Dust must be kept out where a terminal box stands with two feet on the flat top of a warm motor frame, 1 mm above it. One foot is 16 × 41 mm, the other 20 × 41 mm. From each foot's middle, along its length, the first has a 7 mm screw collar at −12.5 mm and a 9.6 mm window for an earth lug at +12.5 mm; the second has such collars at both places and an 8.9 mm wire tube in the middle. The box's screws clamp through the collars and can give little force to anything else; 6,000 boxes a year need both feet sealed.

The collars set the 1 mm gap, so the seal only has to fill it with little force. Closed-cell foam does that: 1.5 mm thick, squeezed by a third.

One shape serves both feet. It has the smaller foot's outline, 16 × 41 mm with 4 mm corners, and the holes of both: 9 mm in the middle for the wire tube, and 9.6 mm at ±12.5 mm, which frames the earth window and clears the 7 mm collars. Under the first foot the middle hole stays empty, which does no harm, since foam surrounds it.

The narrowest foam beside a hole is (16 − 9.6)/2 = 3.2 mm, about twice its thickness, so it can be handled without tearing. A single steel-rule die cuts all 12,000 a year, and nobody can fit the wrong one.

The part in FreeCAD (millimetres):

```python
"""Box gasket."""

import FreeCAD as App
import Part
from FreeCAD import Vector

FOOT_W = 41
FOOT_R = 4
FRONT_FOOT = (-22, 16)
FOOT_SCREW_Y = 12.5
GASKET_T = 1.5
EARTH_WINDOW = 9.6
LEAD_HOLE = 9

gasket = Part.makeBox(FRONT_FOOT[1], FOOT_W, GASKET_T, Vector(-FRONT_FOOT[1] / 2, -FOOT_W / 2, 0))
corners = [e for e in gasket.Edges if e.BoundBox.ZLength > GASKET_T / 2]
gasket = gasket.makeFillet(FOOT_R, corners)

holes = [Part.makeCylinder(LEAD_HOLE / 2, GASKET_T + 2, Vector(0, 0, -1))]
for y in (-FOOT_SCREW_Y, FOOT_SCREW_Y):
    holes.append(Part.makeCylinder(EARTH_WINDOW / 2, GASKET_T + 2, Vector(0, y, -1)))
gasket = gasket.cut(holes)

result = gasket
Part.show(result)
```
